A lubricator's oil rate is set by screwdriver with this part, which meters oil into a 2 mm drip hole. Heights are from the hole's upper edge, inside a zinc cap.
- Shut the hole fully, and open it gradually over 3 mm of lift.
- Leave room for oil, which enters a 7.2 mm bore through a 1.5 mm side hole at 2.9 mm.
- Run in the cap's M8×0.75 thread, from 3.7 to 11.1 mm.
- Seal with a 7.3×1.5 mm O-ring in the 10 mm bore above, which is plain up to 17.6 mm, at every setting. The ring's friction holds the setting.
- Stop under a snap ring, 8.6 mm inside, with its lower face at 18.7 mm. The cap's top is at 20.5 mm.
- Hold 20 bar from below: 157 N on the 10 mm bore.
- Lubricating oil, 0 to 80 °C.
- 8,000 a year.

Fine control comes from a slim taper on a fine thread. The tip narrows by 1 in 10, from 2.2 to 1.7 mm, and is 2.0 mm where it shuts the hole. One turn lifts it 0.75 mm and opens a ring of π/4·(2²−1.925²) = 0.23 mm². Four turns open 0.87 mm².

Brass turns cleanly to such a tip and stands the oil. The whole needle is turned from bar in line, so tip, thread and piston run true; the 1 mm screwdriver slot is milled afterwards.

Above the thread, a 9.9 mm piston carries the O-ring in a 7.6 mm groove. Its top is 15.7 mm above the shut-off point, so it meets the snap ring after exactly 3 mm. The ring's middle is then at 16.8 mm, still in plain bore, so the needle cannot be unscrewed out of its seal under pressure.

The head above the piston is 8 mm across and passes through the snap ring, which keeps the slot within reach.

CAD program (CadQuery, mm):

```python
"""Needle."""

import cadquery as cq

CAP_H = 16.5
NEEDLE_SEAT = -4
NEEDLE_OPEN = 0.75
NEEDLE_LIFT = 3
SNAP_Z = 14.7

NEEDLE_TOP = CAP_H - NEEDLE_SEAT - NEEDLE_OPEN + 0.3
PISTON_TOP = SNAP_Z - NEEDLE_SEAT - NEEDLE_LIFT
PISTON_END, NEEDLE_RING_Z = PISTON_TOP - 3.8, PISTON_TOP - 1.9
NEEDLE = [(0.85, -NEEDLE_LIFT), (1.1, 2), (3.4, 5), (4, 5.6), (4, PISTON_END), (4.7, PISTON_END), (4.95, PISTON_END + 0.4), (4.95, PISTON_TOP)]  # tip 1:10
NEEDLE_HEAD = [(3.7, NEEDLE_TOP), (4, NEEDLE_TOP - 0.3), (4, PISTON_TOP)]
NEEDLE_GROOVES = [(3.45, PISTON_END - 1.3, PISTON_END), (3.8, NEEDLE_RING_Z - 1, NEEDLE_RING_Z + 1)]  # thread relief, O-ring
SLOT = 1  # screwdriver slot, wide and deep

needle = (
    cq.Workplane("XZ")
    .polyline([(0, -NEEDLE_LIFT), *NEEDLE, *NEEDLE_HEAD[::-1], (0, NEEDLE_TOP)])
    .close()
    .revolve(360, (0, 0), (0, 1))
)

for r, z0, z1 in NEEDLE_GROOVES:
    groove = cq.Workplane("XY", origin=(0, 0, z0)).circle(20).circle(r).extrude(z1 - z0)
    needle = needle.cut(groove)

slot = cq.Workplane("XY", origin=(0, 0, NEEDLE_TOP - SLOT)).rect(12, SLOT).extrude(SLOT)

result = needle.cut(slot)
```
